A cover is needed for the electronics end of a robot joint, 1,800 a year, to keep out dust and splashes (IP54) where people touch the arm, and to come off quickly so that a brake can be freed by hand. Take the joint's axis as z: the housing's rim is 62 mm in outer radius and slopes at 15°, passing z = 48 on the axis and rising toward 0°, and a gasket on it wants a gap of 2 mm. Three posts with M3 threads stand at 53 mm radius at 60°, 180° and 300°, with their tops at z = 78.6, and wires near the axis arch up to z = 80.

A thin shell with a slanted edge, 1,800 times a year, is a job for injection moulding; PC-ABS takes knocks from people and tools. The wall is 2.2 mm with 1° of draft, and the top lies at z = 85, so the inside at 82.8 clears the wires.

The screws pull the cap down on the posts, not on the gasket. Each seat is sunk 4.2 mm, which hides a 3 mm screw head, and its 2.2 mm floor lands on the post at 78.6. That fixes the 2 mm gap as long as the screws don't crush the plastic. Each post is a hexagon 5 mm across flats, so only 12.6 mm² bears on it round the 3.4 mm hole. At 0.3 Nm an M3 screw pulls with about 500 N, which makes 40 MPa; PC-ABS yields at about 50 MPa, so the screws get 0.3 Nm and no more.

Round the edge runs a bead that reaches 1.5 mm down over the housing with 0.7 mm of play. It covers the gasket from splashes and stiffens the rim. The top falls away at 14° on both flanks, and its edge is rounded to 5 mm for hands all the way round. Flanks cut through the flat top's round would take it away and leave a bare edge of about 122°, from about 57° to 123° and again on the opposite side, so each flank has a round of its own. The inside has a 2.8 mm round under it, so the wall stays at about 2.2 mm.

CAD program (CadQuery, mm):

```python
"""Large cap."""

import math
import cadquery as cq

barrel, rim, top, crown, post_r = 62, 48, 85, 5, 53
RIM_SLOPE = 15
CAP_WALL, CAP_DRAFT, CAP_FACET, CAP_SEAT, BEAD = 2.2, 1, 14, 4.2, 2.1
GASKET_GAP = 2
CAP_PLAY = 0.7
POST_AT = (60, 180, 300)
CLEARANCE = {3: 3.4}


def tan(degrees):
    return math.tan(math.radians(degrees))


def rim_plane(lift=0.0):
    return cq.Plane(origin=(0, 0, rim + lift), xDir=(1, 0, tan(RIM_SLOPE)), normal=(-tan(RIM_SLOPE), 0, 1))


def slanted(rows):
    """A solid through (radius, height over the rim) rows that lie parallel to the rim and look round along Z."""
    wires = [cq.Workplane(rim_plane(lift)).ellipse(r * math.hypot(1, tan(RIM_SLOPE)), r).val() for r, lift in rows]
    return cq.Workplane(obj=cq.Solid.makeLoft(wires, True))


def above(plane):
    """A block that fills the space over a plane."""
    return cq.Workplane(plane).rect(400, 400).extrude(200)


def cap_drum(inset, top):
    """A drafted drum that starts well below the rim."""
    low, r = rim - barrel * tan(RIM_SLOPE) - 8, barrel - inset + 0.1
    return (
        cq.Workplane("XZ")
        .polyline([(0, low), (r, low), (r - (top - low) * tan(CAP_DRAFT), top), (0, top)])
        .close()
        .revolve(360, (0, 0, 0), (0, 1, 0))
    )


def flank_plane(side, top):
    return cq.Plane(origin=(0, side * (barrel - 3 * crown), top), xDir=(1, 0, 0), normal=(0, side * tan(CAP_FACET), 1))


def top_edges(part):
    return part.faces("%CONE").edges().filter(lambda e: e.BoundingBox().zmin > rim)


def cap_flank(side):
    """A tall drum cut by one flank alone, so that its round meets no corner; it is 0.05 wider, to keep its side off the cap's."""
    drum = cap_drum(-0.05, top + 2 * barrel * tan(CAP_FACET)).cut(above(flank_plane(side, top)))
    return top_edges(drum).fillet(crown)


def cap_form(inset):
    """The cap's outside, or with an inset its inside: a drafted drum whose top falls away on both flanks."""
    form = cap_drum(inset, top - inset)
    if inset:  # inside, the round runs on under the flanks
        for side in (1, -1):
            form = form.cut(above(flank_plane(side, top - inset)))
        return top_edges(form).fillet(crown - inset)
    # outside, the flat top and each flank bring their own round
    form = top_edges(form).fillet(crown)
    for side in (1, -1):
        form = form.intersect(cap_flank(side))
    return form


def cap_outside():
    seats = (
        cq.Workplane("XY", origin=(0, 0, top - CAP_SEAT))
        .polarArray(post_r, POST_AT[0], 360, len(POST_AT))
        .eachpoint(cq.Solid.makeCone(3.1, 3.6, CAP_SEAT + 1), True)
    )
    return (
        cap_form(0)
        .intersect(above(rim_plane()))
        .union(slanted([(barrel + BEAD, -1.5), (barrel + BEAD - 0.1, 2.6), (barrel + BEAD - 0.9, 3.9), (barrel - 1.2, 4.6)]))
        .cut(seats)
    )


def cap_inside():
    pockets = (
        cq.Workplane("XY", origin=(0, 0, top - CAP_SEAT - CAP_WALL))
        .polarArray(post_r + 5, POST_AT[0], 360, len(POST_AT))
        .slot2D(10 + 9.6, 9.6)
        .extrude(CAP_SEAT + CAP_WALL, taper=-4)
    )
    screw_holes = (
        cq.Workplane("XY", origin=(0, 0, top - CAP_SEAT))
        .polarArray(post_r, POST_AT[0], 360, len(POST_AT))
        .circle(CLEARANCE[3] / 2)
        .extrude(-(CAP_WALL + 1))
    )
    return (
        cap_form(CAP_WALL)
        .cut(pockets)
        .union(slanted([(barrel + CAP_PLAY + 0.15, -3), (barrel + CAP_PLAY, GASKET_GAP)]))
        .union(screw_holes)
    )


result = cap_outside().cut(cap_inside())
```
